- Closes the back of a servo motor and holds the bearing that locates its rotor lengthwise.
- Datum: the motor housing's rear face, z = 0, +z into the motor.
- Housing: 116 outside, bore 100.06, three M3 threads on a 108 circle at 30°, 150° and 270°. The windings begin at z = 4.
- Bearing: 40 x 52 x 7, from z = -6 to 1. The rotor in front of it is 43 across.
- Brake: 80 across, flat against z = -6, open to 46 in the middle. Three M3 screws on a 73 circle at 30°, 150° and 270°; 4 N m.
- Three M3 posts for a circuit board on an 88 circle at 90°, 210° and 330°.
- The motor's plug post, 14 wide, passes at 0°, between radii of 40.4 and 48.4. The leads to it, 6 wide, begin at a radius of 38.
- The gear pushes the rotor both ways; a spring adds 45 N.
- Needed: 3,000 a year.

The rotor's thrust comes from both sides, so its bearing needs a stop on each. I bore the seat from the back, 52 across and 7 deep, and leave a lip 2 thick in front. The brake, which has to be screwed on anyway, shuts the bearing in from behind. That saves a retaining ring and its groove. But the bearing's outer ring may come up to 0.12 narrower than the seat is deep, and then the brake doesn't clamp it: left dry, it lets the rotor shift by that much whenever the thrust reverses. So I have the ring set in with retaining compound. On π x 52 x 6 = 980 mm² even 2 N/mm² holds 1,960 N, and the gear pushes with about 300 N at its peak torque. The compound goes thinly on the ring, and what the seat scrapes off is wiped away before the brake goes on. The price is that the bearing doesn't come out again unharmed.

The plate is 6 thick, with a pilot of 100 that enters the housing by 3 and centres the bearing on the motor. It ends 1 mm short of the windings. The threads for brake and board posts go through the full 9; screws and posts reach 6 into them, two diameters of M3, which suits aluminium. The brake's 4 N m puts only 4 / 0.0365 / 3 = 37 N on each screw.

A notch 16 wide lets the plug post through with 1 mm on each side. It ends at a radius of 33, so 7 mm of metal stays round the bearing.

Turned from 6061-T6 bar, then drilled, tapped and notched.

CAD program (CadQuery, mm):

```python
"""Large rear plate. z = 0 is the drive's mounting face; the motor housing's rear face, the brief's datum, lies at z = -44."""

import math
import cadquery as cq

LEAD_IN = 0.5
PILOT_DEPTH = 3
CLEARANCE = {3: 3.4}
BEARING_WIDTH = 7
SPRING_GAP = 1.5
REAR_PLATE_T = 6
GEAR_PILOT = 2
STANDOFF_ANGLES = (90, 210, 330)
PLATE_SCREW_ANGLES = (30, 150, 270)

post_width = 14  # of the motor's socket
flange_t = 10
body_d = 116
stator = (100, 64, 36, 5)  # outside, bore, length, end winding
bearing = (6808, 40, 52)  # number, bore, outside
shaft_seal = (47, 4)  # outside, width
brake = (80, 23, 25, 14)  # outside, length, screw length, hub length

front = flange_t + GEAR_PILOT
seal_top = front - 2
spring_top = seal_top - shaft_seal[1] - 0.5
bearing_top = spring_top - SPRING_GAP
floor = bearing_top - BEARING_WIDTH
rear = floor - stator[2] - 2 - PILOT_DEPTH
plate_back = rear - REAR_PLATE_T
standoff_circle = brake[0] + 8


def polar(circle, angles):
    return [(circle / 2 * math.cos(math.radians(a)), circle / 2 * math.sin(math.radians(a))) for a in angles]


def rear_plate_profile():
    """It holds the rotor's locating bearing: the outer ring is set in with retaining compound, between this shoulder and the brake, so it takes the gear's thrust both ways."""
    rim, pilot, seat = body_d / 2 - 0.2, stator[0] / 2, bearing[2] / 2
    top, shoulder = rear + PILOT_DEPTH, plate_back + BEARING_WIDTH
    return [
        (seat - 2, top),
        (pilot - LEAD_IN, top), (pilot, top - LEAD_IN),
        (pilot, rear),
        (rim - 0.3, rear), (rim, rear - 0.3),
        (rim, plate_back + LEAD_IN), (rim - LEAD_IN, plate_back),
        (seat + LEAD_IN, plate_back), (seat, plate_back + LEAD_IN),
        (seat, shoulder),
        (seat - 2, shoulder),
    ]


plate_screws = polar((body_d + stator[0]) / 2, PLATE_SCREW_ANGLES)
brake_screws = polar(brake[0] - 7, PLATE_SCREW_ANGLES)
standoff_places = polar(standoff_circle, STANDOFF_ANGLES)

# The way out for the motor's leads: the middle of its round end, and its width.
start, width = brake[0] / 2 + 1, post_width + 2

back = cq.Workplane("XY", origin=(0, 0, plate_back))
depth = REAR_PLATE_T + PILOT_DEPTH

plate = (
    cq.Workplane("XZ")
    .polyline(rear_plate_profile()).close()
    .revolve(360, (0, 0, 0), (0, 1, 0))
    .copyWorkplane(back)
    .pushPoints([(body_d / 2, 0)])
    .slot2D(2 * (body_d / 2 - start) + width, width)
    .cutBlind(depth)
    .copyWorkplane(back)
    .pushPoints(plate_screws)
    .circle(CLEARANCE[3] / 2)
    .cutBlind(REAR_PLATE_T)
    .copyWorkplane(back)
    .pushPoints(brake_screws + standoff_places)
    .circle(3 / 2)
    .cutBlind(depth)
)

result = plate
```
